Two mirrors steer the beam in our laser engraver, and each needs a tilting plate to hold it.

Take the centre of the mirror's reflecting face as datum. The mirror is 20 mm across and 3 mm thick, and goes in from behind, pressed forward by a ring with an M22 x 1 thread. The beam, about 4 mm across, arrives and leaves at 45° to the face.

A fixed bracket stands behind, its front face 17 mm from the datum. Three M3 screws pass through it at (−13, 13), (−13, −13) and (13, −13) mm and set the tilt. Springs 10 mm long when fitted sit round them between bracket and plate, and jam nuts lock them at the front. Stay within 40 mm square. A changed mirror must come back to the same plane. Smoke and dust; 3,000 a year.

For the beam to return to its line after a mirror change, the reflecting face itself has to be the locating face. So the plate has a 1 mm lip in front, and the ring presses the mirror against it from behind.

The lip leaves a 16 mm window. Seen at 45°, and less the lip's shadow on both ways, that is (16 − 2) × 0.71 = 9.9 mm, well over the 4 mm beam.

The plate is 35 mm square and 8 mm thick. Its back is then 7 mm behind the reflecting face, which leaves the springs their 10 mm. The pocket is 21 mm wide round the mirror, then threaded M22 x 1 for 5 mm.

The three M3 holes are tapped right through. They stand 26 mm apart along two sides, so a turn of the screw at either end tilts the plate by 0.5/26, about 1.1°.

I saw it from 6061 flat bar, mill the pocket and window in one clamping, tap it and anodise it.

The part in FreeCAD (millimetres):

```python
"""Mirror plate."""

import FreeCAD as App
import Part
from FreeCAD import Vector

MOUNT = 35
MOUNT_SCREWS = [(-13, 13), (-13, -13), (13, -13)]
MIRROR_SEAT = 7
MIRROR_WINDOW = 16
MIRROR_THREAD = 22


def mirror_pocket():
    """Seat for a 20 mm mirror at z = 0, with the thread for its ring."""
    r = MIRROR_THREAD / 2
    seat = Part.makeCylinder(r - 0.5, MIRROR_SEAT, Vector(0, 0, -MIRROR_SEAT))
    thread = Part.makeCylinder(r, MIRROR_SEAT - 2, Vector(0, 0, -MIRROR_SEAT))
    return seat.fuse(thread).removeSplitter()


height = MIRROR_SEAT + 1
plate = Part.makeBox(MOUNT, MOUNT, height, Vector(-MOUNT / 2, -MOUNT / 2, -MIRROR_SEAT))
plate = plate.cut(mirror_pocket())
plate = plate.cut(Part.makeCylinder(MIRROR_WINDOW / 2, height + 2, Vector(0, 0, -MIRROR_SEAT - 1)))
for x, y in MOUNT_SCREWS:
    plate = plate.cut(Part.makeCylinder(3 / 2, height + 2, Vector(x, y, -MIRROR_SEAT - 1)))

result = plate.removeSplitter()
Part.show(result)
```
